Front half of a toy boxing robot's torso. Datum: middle of the deck, on the plane where the back half meets it; x sideways, y forward, z up, in mm.

- Deck lugs: x = 0 and ±17, front faces at y = 21.4, holes at z = 6.5 for 2.6 x 12 screws from behind.
- Rocker shaft, 3 x 45: along x, at z = 23. The hubs of the rockers on it end at x = ±19.6; each rocker's bar, 10 from the shaft, reaches on to x = ±27.6.
- Shoulder pins, 3 x 40: through x = ±40.9, z = 50, tops leaning 22° outward. Each arm swings 44° forward; its drum, 25 across and 19 wide, sits 12 out.
- Yokes, which carry the arms: each turns on its pin with a post 6.4 across. Along the pin from the point above, the post runs from 22.7 below to 12.6 above, and the pin ends 14.9 above. A return spring of 0.5 wire round the post's foot rests one leg, at y = 3.8, on this half.
- Sliding chest plate: 23.6 wide, z = 24 to 52, travel 1.5. Its ears, 26.8 across, z = 35 to 43, bear on this half at y = 25.
- Board behind it, 42 x 21: front face at y = 19.5, screws at x = ±17, z = 39.
- Neck: 12 square, at z = 55.
- Back half: held by the outer two lug screws and by two 2.6 x 8 screws from behind, at x = ±24.6, z = 46.2, whose bosses end at y = 10.
- Shaft and arms must stay put before the back is on.
- Loads: 70 N at an elbow, 58 from its pin; 0.45 N m at the swing's end.
- One per robot, 60,000 a year.

Everything is laid in from behind, so this half is a tray: an ABS shell with 1.6 mm walls, drawn forward out of the mould. The core forms every window, so no slide is needed. But it also stands against the outside of the jaws, which leaves them no room to spread, so their 0.2 mm barbs can't spring off a plain core. The blades that form the seats must ride on the ejectors and lift the part clear of the core; there the jaws are free, and the part is pulled off the blades.

Shaft and shoulder pins snap between pairs of jaws on the parting plane. Each jaw has a 0.2 mm barb, and a slit between the two lets them spread, so the parts stay in while the robot lies open.

Each arm swings in a closed socket with 1.3 mm walls, which keeps fingers away from the linkage below. Three ribs in it meet the drum's face at 44° and share the stop's load.

The chest plate has a deep frame to slide in, 0.3 mm clear all round. Ribs tie the sockets and waist screws to the outer skin, since a pull on an arm ends there. The thin skin round the shoulders remains the weak place, and the 70 N pull is to be tested.

The model, in FreeCAD:

```python
"""Torso front. Here z counts from the ground, with the deck at z = 71, and the front is -y: the brief's y is -y here, and its z is z - 71."""

import math

import FreeCAD as App
import Part
from FreeCAD import Vector

X, Y, Z = (1, 0, 0), (0, 1, 0), (0, 0, 1)
LEFT, RIGHT = SIDES = (1, -1)
PULL = (0, -1, 0)
WALL = 1.6
DRAFT = 1.0  # on shells
RIB_DRAFT = 0.6  # on ribs, bosses and bores
SPIGOT = 1.2
JAW_T, BARB, SLIT_W, SLIT_L = 1.25, 0.2, 1.2, 5.5  # seats that a pin snaps into
LARGE = {"pilot": 2.08, "boss": 5.5}
SMALL = {"pilot": 1.76, "boss": 4.4}
SEAT_PLAY = 0.06
DECK_Z = 71
WAIST_HOLE = (-14, 14, -16.5, 14)
LUG_X, LUG_Y, LUG_Z, LUG_W, LUG_T = 17, -19.5, 77.5, 7, 3.8  # lugs on the deck, which the torso's lower screws pass
ROCKER_Z = 94
ROCKER_HUB_END = 19.6
ROCKER_SHAFT_D, ROCKER_SHAFT_L = 3, 45
DROOP_X = 52
SHOULDER_Z = 116.5
SWING_TILT, YOKE_REACH, SWING_RANGE = 22, 12, (-19, 44)  # the swing's stops, backward and forward
SWING_PIN_D, SWING_PIN_L, SWING_PIN_TOP = 3, 40, 14.9
POST_D, POST_FOOT, POST_TOP, POST_PLAY = 6.4, -22.7, 12.55, 0.15
TAIL_WEB = (-18.8, -15)
POCKET = [(30, -27.5), (10.5, -18.4), (4.6, -13.2), (-5.6, -13.2), (-5.6, 12.7), (2, 12.7), (3.2, 14.3), (4, 19), (30, 19)]  # the closed socket that the arm swings in
POCKET_WALL, STOP_RIBS, STOP_RIB_T, LOWER_SEAT_T = 1.3, (-4.6, 0, 4.6), 1.5, 3.6
RETURN_WIRE = 0.5
RETURN_R = 3.8
RETURN_RIB = (6, 7.4)
WAIST_Z, NECK_Z, BACK_Y, WELL_X = DECK_Z + 0.1, 126, 22, 13.2
TRUNK = [(23, -27, WAIST_Z), (31, -27, 86), (33, -27, 119), (32, -24.4, 123.3), (23, 18, WAIST_Z), (31, BACK_Y, 86), (33, BACK_Y, 121), (32, 19, 123.3)]
NECK = [(17, -24, 116), (17, -23, 123), (17, -18.5, NECK_Z), (17, 15, NECK_Z), (17, 19.5, 116)]
BELLY = [(19.6, -40, 89.7), (19.3, -40, 74.5), (23.6, -35.9, 92), (23.2, -35.9, 78), (19.2, -34, WAIST_Z), (23.8, -35.2, 100.2), (24.8, -20, 78), (19.4, -20, WAIST_Z), (25, -20, 104)]
BREAST = [(WELL_X, -21.2, 130.8), (21.9, -20, 130.8), (WELL_X, -12, 132.2), (21.3, -12, 132.2), (WELL_X, -28.4, 123.7), (26.4, -31.2, 119.6),
          (23.6, -35.9, 106.5), (11.5, -37.6, 100), (6, -36.6, 95.5), (24.2, -33.5, 98.7), (28.6, -25, 119.6), (27, -25, 98.7), (6, -30, 94)]
MANTLE = [(WELL_X, 1, 135.3), (19.7, 1, 135.3), (29.5, -10, 127), (29.5, -23.5, 122.6), (WELL_X, -23.5, 122.6), (WELL_X, -23.5, 114), (29.5, -23.5, 114),
          (WELL_X, 8, 135.3), (19.7, 8, 135.3), (29.5, 8, 127), (29.5, 18, 122.6), (WELL_X, 18, 122.6), (WELL_X, 18, 114), (29.5, 18, 114)]
FLANK = [(50, -27.8, 91.3), (37, -30, 88.8), (19, -34.7, 79.8), (50, -25, 100), (19, -27.2, 104), (44.5, -15, 79.5), (38, -15, 74), (31, -15, WAIST_Z), (19, -28, WAIST_Z), (49.8, -20, 104),
         (50, 17, 91.3), (44.5, 10, 79.5), (38, 10, 74), (31, 12, WAIST_Z), (19, 15, WAIST_Z), (49.8, 17, 104), (19, 20, 86), (19, 20, 104)]
SHOULDER = [(34.4, -12.3, 134.1), (49.3, -12.3, 134.1), (32, -27.6, 123), (51.6, -27.6, 123), (53, -27.7, 119.5), (53.6, -27.9, 110), (49.8, -28.1, 101.3), (28.6, -28.1, 101.3),
            (30.5, -27.7, 119.5), (28.8, -11, 128.6), (47, -25, 97.5), (31, -25, 97.5), (26, -22, 101.3), (26, -22, 118),
            (34.4, 7, 134.1), (49.3, 7, 134.1), (32, 18.5, 123), (51.6, 18.5, 123), (53.6, 18.5, 110), (49.8, 18.5, 101.3), (26, 18.5, 101.3), (28.8, 6, 128.6), (26, 18.5, 118), (47, 15, 97.5), (31, 15, 97.5)]
FIN = [(x, y, z) for xs, ys, z in (((36.3, 45.6), (-9, 2), 138.3), ((34.8, 48.6), (-12.6, 6), 133.2), ((34.8, 48.6), (-12.6, 6), 127)) for x in xs for y in ys]
HOOD = [(x, s * y, z) for x, y, z in ((45, 4, 136.6), (49.8, 4, 134.7), (50.4, 5, 132.6), (45, 5.6, 132.6)) for s in SIDES]  # over the arm's drum
SHOULDER_GROOVE, SHOULDER_GROOVE_Y = [(30.8, 120.4), (36.6, 120.4), (38.2, 118.6), (45.4, 118.6), (47, 120.4), (55, 120.4)], -27  # x, z
GRILLE_X, GRILLE_Z, GRILLE_Y, GRILLE_PITCH, GRILLE_BARS, GRILLE_BAR = 17.2, 75.3, -39.3, 2.15, 4, 1.2
DIMPLE, DIMPLE_R = (0, -42, 95.3), 4.6
ARM_WINDOW_X = 46.5
ARM_WINDOW = [(-30, 90), (-30, 100), (-26, 100.2), (-26.2, 122.4), (-12.4, 132.6), (-10.5, 134), (1, 134.4), (1, 90)]  # y, z
UPPER_SCREW, UPPER_JOINT_Y = (24.6, 117.2), -10
PLATE_OUTLINE = [(10, 123.2), (11.8, 118.9), (10.7, 100.8), (6.6, 95.6), (5, 95)]
PLATE_Y, FRAME_Y, PLATE_TRAVEL = -21.5, -25, 1.5  # its rear edge, the frame that its ears bear on
CHEST_BOARD_Y = -19.5
CHEST_BOARD_Z = 110
CHEST_SCREW_X = 17
THROAT = 6
DRUM_Y = 9.5


def combinations(items, count):
    """Every choice of count items, in their order."""
    if count == 0:
        return [()]
    return [(item, *rest) for i, item in enumerate(items) for rest in combinations(items[i + 1:], count - 1)]


def scaled(way, k):
    return tuple(k * v for v in way)


def dot(a, b):
    return sum(u * v for u, v in zip(a, b))


def cross(a, b):
    return a[1] * b[2] - a[2] * b[1], a[2] * b[0] - a[0] * b[2], a[0] * b[1] - a[1] * b[0]


def step(a, way, k=1.0):
    return tuple(u + k * v for u, v in zip(a, way))


def flip(corners, axis=0, sign=-1):
    return [tuple(sign * v if i == axis else v for i, v in enumerate(p)) for p in corners]


def both(corners, axis=0):
    return [*corners, *flip(corners, axis)]


def facets(corners):
    """The planes (normal, distance) that wrap the corners, the largest first."""
    found = []
    for a, b, c in combinations(corners, 3):
        n = cross(step(b, a, -1), step(c, a, -1))
        size = math.hypot(*n)
        if size > 1e-6:
            for normal in (scaled(n, 1 / size), scaled(n, -1 / size)):
                if all(dot(normal, p) <= dot(normal, a) + 1e-6 for p in corners):
                    found.append((-round(size, 4), normal, dot(normal, a)))
    return [plane[1:] for plane in sorted(found)]


def armour_planes(corners, pull):
    """The facets of a block as a mould leaves them: each leans in from the seam by the draft or more, and those that nearly agree are one."""
    rim = sorted({step(p, pull, -dot(p, pull)) for p in corners})
    faces = [(n, d) for n, d in facets([*rim, *{p for p in corners if dot(p, pull) > 0}]) if dot(n, pull) > math.sin(math.radians(DRAFT))]
    planes = []
    for n, d in faces:
        if all(dot(n, m) < math.cos(math.radians(6)) for m, _ in planes):
            planes.append((n, d))
    for a, b in combinations(rim, 2):
        n = cross(step(b, a, -1), pull)
        for out in (scaled(n, 1 / math.hypot(*n)), scaled(n, -1 / math.hypot(*n))):
            if all(dot(out, p) <= dot(out, a) + 1e-6 for p in rim):
                leaning = step(scaled(out, math.cos(math.radians(DRAFT))), pull, math.sin(math.radians(DRAFT)))
                planes.append((leaning, dot(leaning, a)))
    return planes


def polyhedron(planes, points):
    """The convex solid with these corners, which lie on these planes."""
    faces, done = [], []
    for n, d in planes:
        on = [p for p in points if abs(dot(n, p) - d) < 1e-5]
        if len(on) < 3 or on in done:
            continue
        done.append(on)
        centre = tuple(sum(values) / len(on) for values in zip(*on))
        u = step(on[0], centre, -1)
        v = cross(n, u)
        ring = sorted(on, key=lambda p: math.atan2(dot(step(p, centre, -1), v), dot(step(p, centre, -1), u)))
        faces.append(Part.Face(Part.makePolygon([Vector(*p) for p in [*ring, ring[0]]])))
    return Part.makeSolid(Part.makeShell(faces))


def armour(corners, pull, wall=0.0):
    """A faceted block from the seam outward along pull. With wall, the room inside it, which runs on past the seam."""
    planes = [(n, d - wall) for n, d in armour_planes(corners, pull)]
    planes.append((scaled(pull, -1), 1 if wall else 0))
    points = []
    for (a, p), (b, q), (c, r) in combinations(planes, 3):
        det = dot(a, cross(b, c))
        if abs(det) > 1e-9:
            point = scaled(step(step(scaled(cross(b, c), p), cross(c, a), q), cross(a, b), r), 1 / det)
            if all(dot(n, point) <= d + 1e-7 for n, d in planes) and all(math.dist(point, o) > 1e-5 for o in points):
                points.append(point)
    return polyhedron(planes, points)


def grown(outline, by):
    """A polygon with each side moved outward."""
    sides = list(zip(outline, [*outline[1:], outline[0]]))
    turn = 1 if sum(a[0] * b[1] - a[1] * b[0] for a, b in sides) > 0 else -1
    normals = [(turn * (b[1] - a[1]) / math.dist(a, b), turn * (a[0] - b[0]) / math.dist(a, b)) for a, b in sides]
    return [step(p, step(m, n), by / (1 + dot(m, n))) for p, m, n in zip(outline, [normals[-1], *normals], normals)]


def rect(u0, u1, v0, v1):
    return [(u0, v0), (u1, v0), (u1, v1), (u0, v1)]


def prism(axis, outline, start, end, draft=RIB_DRAFT):
    """An outline at start, drawn along the axis to end; it widens on the way by the draft. The outline lies in the other two axes, in the order x, y, z."""
    k = axis.index(1)
    ends = ((outline, start), (grown(outline, abs(end - start) * math.tan(math.radians(draft))), end))
    wires = [Part.makePolygon([Vector(*p[:k], at, *p[k:]) for p in [*points, points[0]]]) for points, at in ends]
    if draft:
        return Part.makeLoft(wires, True, True)
    return Part.Face(wires[0]).extrude(Vector(*scaled(axis, end - start)))


def peg(axis, centre, d, start, end, draft=RIB_DRAFT):
    """A round boss, pin or bore that is d across at start and widens toward end by the draft."""
    k, length = axis.index(1), abs(end - start)
    base, way = Vector(*centre[:k], start, *centre[k:]), Vector(*scaled(axis, end - start))
    if draft:
        return Part.makeCone(d / 2, d / 2 + length * math.tan(math.radians(draft)), length, base, way)
    return Part.makeCylinder(d / 2, length, base, way)


def placed(place, shape):
    return shape.transformed(place.toMatrix())


def mirrored(shape):
    return shape.mirror(Vector(0, 0, 0), Vector(1, 0, 0))


def stripe(line, width):
    return [*[(u, v + width / 2) for u, v in line], *[(u, v - width / 2) for u, v in reversed(line)]]


def polar(r, angle, about=(0, 0)):
    return about[0] + r * math.cos(math.radians(angle)), about[1] + r * math.sin(math.radians(angle))


def boss(axis, at, screw, tip, root):
    return peg(axis, at, screw["boss"], tip, root)


def pilot(axis, at, screw, tip, floor):
    return peg(axis, at, screw["pilot"] + 0.06, tip, floor, -RIB_DRAFT)


def jaws(d, start, end):
    """Two jaws that reach past a pin along z, toward y. Each has a lead-in, and a barb that is left when the pin's seat is cut."""
    r = (d + SEAT_PLAY) / 2
    jaw = [(r - BARB, 0), (r - BARB, 0.75 * r), (r + 0.2, r + 0.7), (r + JAW_T, r + 0.7), (r + JAW_T, 0)]
    return [prism(Z, flip(jaw, 0, s), start, end, 0) for s in SIDES]


def jaw_slit(start, end):
    """Lets the jaws spread."""
    return prism(Y, rect(-SLIT_W / 2, SLIT_W / 2, start, end), -SLIT_L, 0)


SWING_AT = polar(YOKE_REACH, 180 - SWING_TILT, (DROOP_X, SHOULDER_Z))  # x, z
SWING_PIN_FOOT = SWING_PIN_TOP - SWING_PIN_L
ROCKER_AXLE = App.Placement(Vector(0, 0, ROCKER_Z), App.Rotation(Vector(0, 1, 0), 90))  # its y points back


def post_at(side):
    """The axis that an arm swings about."""
    return App.Placement(Vector(side * SWING_AT[0], 0, SWING_AT[1]), App.Rotation(Vector(0, 1, 0), side * SWING_TILT))


def torso_body(wall=0.0):
    middle = [armour(both(corners), PULL, wall) for corners in (TRUNK, NECK, BELLY)]
    left = [armour(corners, PULL, wall) for corners in [MANTLE, FLANK, SHOULDER, FIN, BREAST] + [HOOD] * (not wall)]
    blocks = [*middle, *left, *[mirrored(block) for block in left]]
    return blocks[0].multiFuse(blocks[1:]).removeSplitter()


def torso_front_skin():
    gap = GRILLE_PITCH - GRILLE_BAR
    grille = prism(Y, rect(-GRILLE_X, GRILLE_X, GRILLE_Z, GRILLE_Z + GRILLE_BARS * GRILLE_PITCH + gap), GRILLE_Y, -41, 5)
    for k in range(GRILLE_BARS):
        z = GRILLE_Z + gap + k * GRILLE_PITCH
        grille = grille.cut(prism(Y, rect(0.7 - GRILLE_X, GRILLE_X - 0.7, z, z + GRILLE_BAR), GRILLE_Y + 0.01, -41, -5))
    skin = torso_body().cut(grille)
    skin = skin.cut([prism(Y, flip(stripe(SHOULDER_GROOVE, 0.8), 0, s), SHOULDER_GROOVE_Y, -29, 8) for s in SIDES])
    return skin.cut(Part.makeSphere(DIMPLE_R, Vector(*DIMPLE)))


def waist_ties(thick, end):
    """Ribs through a waist screw's boss or well: upright, and across to the flank."""
    return [rect(LUG_X - 0.6, LUG_X + 0.6, WAIST_Z, LUG_Z + 12), rect(LUG_X, end, LUG_Z - thick / 2, LUG_Z + thick / 2)]


def in_shoulders(*shapes):
    """What is drawn about the left yoke's post, at both shoulders."""
    left = [placed(post_at(LEFT), shape) for shape in shapes]
    right = [placed(post_at(RIGHT), mirrored(shape)) for shape in shapes]
    return [*left, *right]


def torso_ribs():
    """The walls of the arms' sockets, seats for the yokes' pins and for the rockers' shaft, and ties from the sockets to the screws."""
    root, seat = -42, POST_FOOT - POST_PLAY
    jaw = (SWING_PIN_D + SEAT_PLAY) / 2 + JAW_T
    outlines = [grown(POCKET, POCKET_WALL), rect(POCKET[3][0] - 1, jaw, POST_TOP + 1, SWING_PIN_TOP + 3), rect(-jaw, jaw, seat - LOWER_SEAT_T, seat)]
    ribs = [prism(Y, outline, 0, root) for outline in outlines]
    start = -RETURN_R - RETURN_WIRE / 2 - 0.02
    ribs.append(prism(Y, rect(0, 24, seat - 2.4, seat - 1), start, root))  # ties the lower seat to the flank
    # pushing the yoke home winds its spring against the end of this rib
    ribs.append(prism(Y, rect(*RETURN_RIB, seat - 2, TAIL_WEB[1]), start, root))
    ribs = in_shoulders(*ribs)
    x, z = UPPER_SCREW
    for s in SIDES:
        ribs.append(prism(Y, flip(rect(ROCKER_HUB_END + 0.2, ROCKER_SHAFT_L / 2 + 1.3, ROCKER_Z - jaw, ROCKER_Z + jaw), 0, s), 0, root))
        ribs.append(prism(Y, flip(rect(x, SWING_AT[0], z - 0.6, z + 0.6), 0, s), UPPER_JOINT_Y - SPIGOT - 0.5, root))
    return ribs


def arm_sockets():
    """The room that each arm swings in, and its window. Ribs take the drum's face at the end of the swing."""
    swing = SWING_RANGE[1]
    face = [polar(DRUM_Y, -90 - swing, polar(u, -swing)) for u in (-20, 40)]
    beyond = prism(Z, [*face, *[(u, -60) for u, _ in face[::-1]]], -20, 20, 0)
    ribs = [prism(Y, rect(-10, 20, w - STOP_RIB_T / 2, w + STOP_RIB_T / 2), 0, -42).common(beyond) for w in STOP_RIBS]
    room = torso_body(WALL).fuse(prism(X, ARM_WINDOW, ARM_WINDOW_X, 60, 0)).removeSplitter()
    room = room.common(placed(post_at(LEFT), prism(Y, POCKET, 0, -42, -RIB_DRAFT)))
    room = room.cut([placed(post_at(LEFT), rib) for rib in ribs])
    return [room, mirrored(room)]


def pin_seats():
    """Place, pin and extent of the seats that keep the yokes and rockers in the front until the back is on."""
    seats = [(ROCKER_AXLE, ROCKER_SHAFT_D, *sorted((s * (ROCKER_HUB_END + 0.2), s * (ROCKER_SHAFT_L / 2 + 0.1)))) for s in SIDES]
    return seats + [(post_at(s), SWING_PIN_D, SWING_PIN_FOOT - 0.1, POST_FOOT - POST_PLAY) for s in SIDES]


def torso_openings():
    """The seats of shaft and pins, the posts' ways through the sockets' floors, the neck and the waist."""
    cuts = [peg(X, (0, ROCKER_Z), ROCKER_SHAFT_D + SEAT_PLAY, -ROCKER_SHAFT_L / 2 - 0.1, ROCKER_SHAFT_L / 2 + 0.1, 0)]
    cuts += in_shoulders(peg(Z, (0, 0), SWING_PIN_D + SEAT_PLAY, SWING_PIN_FOOT - 0.1, SWING_PIN_TOP + 0.1, 0), peg(Z, (0, 0), POST_D + 0.6, TAIL_WEB[0], 0, 0))
    neck = THROAT + 0.15
    throat = [(neck - 0.1, -neck), (neck, 0), (neck - 0.1, neck)]
    cuts.append(prism(Z, throat + flip(throat)[::-1], NECK_Z - 3, NECK_Z + 1, 0))
    lugs, rear = LUG_X + LUG_W / 2 + 0.3, WAIST_HOLE[3] + 2.8
    waist = [(lugs, LUG_Y - LUG_T / 2 - 0.3), (lugs + 0.4, 0), (lugs - 0.4, rear)]
    cuts.append(prism(Z, waist + flip(waist)[::-1], WAIST_Z - 1, WAIST_Z + WALL + 0.7, 0))
    return cuts


def plate_window(by):
    return grown(PLATE_OUTLINE + flip(PLATE_OUTLINE)[::-1], by)


lower_tip = LUG_Y - LUG_T / 2
# Place, tip and pilot's floor of each of the four
torso_screws = [((s * LUG_X, LUG_Z), lower_tip, -37.5) for s in SIDES] + [((s * UPPER_SCREW[0], UPPER_SCREW[1]), UPPER_JOINT_Y, -28) for s in SIDES]

room = torso_body(WALL)
room = room.cut(torso_ribs())
room = room.cut(prism(Y, plate_window(0.3 + WALL), FRAME_Y, -42))  # frame round the chest plate
room = room.cut([boss(Y, at, LARGE, tip, -42) for at, tip, floor in torso_screws])
room = room.cut([prism(Y, flip(tie, 0, s), lower_tip - 0.5, -42) for s in SIDES for tie in waist_ties(2.4, 32)])
room = room.cut([prism(Y, flip(rect(LUG_X + 5, LUG_X + 6.2, WAIST_Z, LUG_Z + 3), 0, s), -1, -42) for s in SIDES])  # stiffens the floor where it bears on the deck
room = room.cut([boss(Y, (s * CHEST_SCREW_X, CHEST_BOARD_Z), SMALL, CHEST_BOARD_Y, -42) for s in SIDES])
room = room.cut([boss(Y, (0, LUG_Z), LARGE, lower_tip, -42), prism(Y, rect(-0.6, 0.6, WAIST_Z, LUG_Z), lower_tip - 0.5, -42)])

front = torso_front_skin().cut(room)
front = front.cut(arm_sockets())
for place, d, start, end in pin_seats():
    front = front.fuse([placed(place, jaw) for jaw in jaws(d, start, end)])
    front = front.cut(placed(place, jaw_slit(start - 1.4, end + 1.4)))
front = front.cut(pilot(Y, (0, LUG_Z), LARGE, lower_tip, -37.5))
for opening in torso_openings():
    front = front.cut(opening)
front = front.cut(prism(Y, plate_window(0.3), PLATE_Y + PLATE_TRAVEL + 0.3, -42, -RIB_DRAFT))
front = front.cut([pilot(Y, at, LARGE, tip, floor) for at, tip, floor in torso_screws])
front = front.cut([pilot(Y, (s * CHEST_SCREW_X, CHEST_BOARD_Z), SMALL, CHEST_BOARD_Y, -32) for s in SIDES])

result = front.removeSplitter()
Part.show(result)
```
